About 13 kg of electronics, in a sealed housing with a footprint of 584 × 471 mm, must stand over the battery of a driverless sweeper. The datum is the steel deck under the battery's centre. The battery reaches 284 mm to each side with its fixing ears, 185 mm forward and rearward, and 280 mm up; its terminals face forward. The housing's centre lies 52 mm ahead of the datum.

The body's doors, 450 mm from the centre line, give access to a battery isolator on the left, 215 mm above the deck and 135 mm behind the datum, and to a brake release lever on the right, 235 mm up and 150 mm behind. Both need a firm upright face. The isolator's lead comes from the battery's front. Weight counts, as the machine is near its limit. It stays dry, and 150 are made a year.

A bridge over the battery gives the housing its floor and the two controls their upright faces in one piece. I fold it from 3 mm aluminium 5052, which weighs about 4 kg; the same sheet in steel would be near 12 kg.

The top is 600 × 475 mm, just larger than the housing's footprint, and stands 315 mm over the deck. That leaves 32 mm above the battery. The legs clear the battery's ears by 13 mm, and their feet turn outward by 28 mm, so three M6 screws a side are reached through the doors. Front and back stay open for the terminals.

A 280 × 200 mm window in each leg saves weight, and the left one passes the battery's lead to the isolator. The units are held by pressed-in nuts, so nobody needs a spanner underneath. Laser cutting suits the many holes; those for the circuit board's standoffs are drilled to size.

The part in OpenSCAD (millimetres):

```openscad
// Shelf. The brief's datum, on the deck under the battery's centre, lies at (0, -160, 385); forward is -y and left is +x.

$fn = 96;
eps = 0.01;

SIDES = [1, -1];  // left, right
CLEAR_6 = 6.6;    // clearance hole
CLINCH_4 = 5.4;   // holes for clinch nuts
CLINCH_5 = 6.4;
BOARD_HOLE = 4.2;
DECK_T = 3;
DECK_Z = 385;
RELEASE_AT = [-10, 620];
RELEASE_PITCH = 50;
SHELF_X = 300;
SHELF_Y = [-450, 25];
SHELF_Z = 700;
SHELF_FOOT = 28;
BOX_X = 272;
BOX_Y = [-428, 3];
BOARD_AT = [165, -365];
BOARD_HOLES = [156, 90];
WINDOW = [280, 200];
WINDOW_R = 30;
WINDOW_Z = 545;

function corners(dx, dy, x = 0, y = 0, z = 0) =
    [for (i = SIDES, j = SIDES) [x + i * dx / 2, y + j * dy / 2, z]];

function arc(centre, r, from, to, steps = 24) =
    [for (k = [0:steps]) let (a = from + (to - from) * k / steps) centre + r * [cos(a), sin(a)]];

// Round holes through what lies within reach of each spot.
module holes(d, spots, turn = [0, 0, 0], reach = 8) {
    for (p = spots)
        translate(p) rotate(turn) cylinder(d = d, h = 2 * reach, center = true);
}

module opening(w, h, r, reach = 4) {
    linear_extrude(2 * reach, center = true)
        offset(r) square([w - 2 * r, h - 2 * r], center = true);
}

SHELF_SCREWS = [for (s = SIDES, y = [-250, -110, -10]) [s * (SHELF_X + 17), y, DECK_Z]];
RELEASE_SCREWS = [for (s = SIDES) [-SHELF_X, RELEASE_AT[0], RELEASE_AT[1] + s * RELEASE_PITCH / 2]];

UNITS = [  // bought electrics in the box: length, places
    [190, [[-155, -275]]],                       // Navigation computer
    [84, [[16, -70], [-208, -70], [-96, -70]]],  // Motor driver
    [140, [[172, -42]]],                         // Converter
    [110, [[185, -120]]],                        // Router
    [36, [[20, -340]]],                          // Inertial unit
    [130, [[180, -265]]],                        // Safety relay
    [70, [[40, -178], [40, -258]]],              // Contactor
    [200, [[-150, -170]]],                       // Fuse box
    [130, [[-180, -372]]],                       // Main fuse box
    [90, [[195, -190]]],                         // Small fuse box
];
UNIT_EAR = 7;
UNIT_SCREWS = [for (u = UNITS, p = u[1], s = SIDES) [p[0] + s * (u[0] / 2 + UNIT_EAR), p[1], SHELF_Z]];
BOX_MIDDLE = (BOX_Y[0] + BOX_Y[1]) / 2;
BOX_SCREWS = concat(
    [for (y = [BOX_Y[1] + 11, BOX_Y[0] - 11], x = [-250, 0, 250]) [x, y, SHELF_Z]],
    corners(2 * BOX_X + 22, 220, 0, BOX_MIDDLE, SHELF_Z)
);
ISOLATOR = [60, 45];
ISOLATOR_SEAT = [SHELF_X, -25, 600];  // on the shelf's leg, behind the left door
ISOLATOR_SCREWS = [for (s = SIDES) ISOLATOR_SEAT + [0, 0, s * (ISOLATOR[0] / 2 + UNIT_EAR)]];
BOARD_SPOTS = concat(
    corners(BOARD_HOLES[0], BOARD_HOLES[1]),
    [[0, BOARD_HOLES[1] / 2, 0], [-11, -BOARD_HOLES[1] / 2, 0]]
);
BOARD_POSTS = [for (p = BOARD_SPOTS) p + [BOARD_AT[0], BOARD_AT[1], SHELF_Z]];

// The left half of the folded sheet, seen along y; the inside radius of each bend is the sheet's thickness.
module half_profile() {
    t = DECK_T;
    foot = DECK_Z + t;
    top_bend = [SHELF_X - 2 * t, SHELF_Z - 2 * t];
    foot_bend = [SHELF_X + t, foot + t];
    polygon(concat(
        [[-eps, SHELF_Z]],
        arc(top_bend, 2 * t, 90, 0),
        arc(foot_bend, t, 180, 270),
        [[SHELF_X + SHELF_FOOT, foot], [SHELF_X + SHELF_FOOT, DECK_Z]],
        arc(foot_bend, 2 * t, 270, 180),
        arc(top_bend, t, 0, 90),
        [[-eps, SHELF_Z - t]]
    ));
}

module sheet() {
    translate([0, SHELF_Y[1], 0]) rotate([90, 0, 0])
        linear_extrude(SHELF_Y[1] - SHELF_Y[0]) {
            half_profile();
            mirror([1, 0]) half_profile();
        }
}

module shelf() {
    difference() {
        sheet();
        for (s = SIDES)
            translate([s * SHELF_X, (SHELF_Y[0] + SHELF_Y[1]) / 2, WINDOW_Z]) rotate([90, 0, 90])
                opening(WINDOW[0], WINDOW[1], WINDOW_R);
        holes(CLEAR_6, SHELF_SCREWS);
        holes(CLINCH_4, concat(UNIT_SCREWS, BOX_SCREWS));
        holes(CLINCH_4, ISOLATOR_SCREWS, [0, 90, 0]);
        holes(CLINCH_5, RELEASE_SCREWS, [0, 90, 0]);
        holes(BOARD_HOLE, BOARD_POSTS);
    }
}

shelf();
```
